A robot vacuum's blower stands on three soft rubber mounts above a flat deck. Air comes up through a 32 mm hole in the deck and enters the blower through a 30 mm hole in its flat underside. Both holes share one centre, which is the datum. The gap between deck and blower is 3 mm.

We need something to close that gap round the holes, so that the fan draws from the dust bin and not from inside the housing. The suction is 900 Pa. It must not undo the work of the mounts by passing vibration into the deck.

The nearest mount comes within 38.7 mm of the centre. The air is filtered and dry, and the part stays in place for the robot's life. 200,000 a year.

Soft foam seals two flat faces at low pressure and hardly carries vibration. A harder rubber ring would bridge the mounts.

The ring is 4.4 mm thick in a 3 mm gap, so it is squeezed by 1.4 mm, about a third. That takes up the tolerance of deck, mounts and blower and still leaves the foam springy.

Its opening is 32 mm, the same as the hole in the deck, so no foam hangs in the air stream. The outside is 44 mm. That gives a 6 mm wide band, which is wider than the foam is tall, so the suction doesn't fold it inward. It also stays far from the mounts.

The shape is a plain ring, cut from sheet on a steel-rule die. Such a tool is cheap, and the seal needs no mould.

The part in CadQuery (millimetres):

```python
"""Fan seal."""

import cadquery as cq

# diameter; opening; thickness
outer, opening, thickness = 44, 32, 4.4

result = cq.Workplane("XY").circle(outer / 2).circle(opening / 2).extrude(thickness)
```
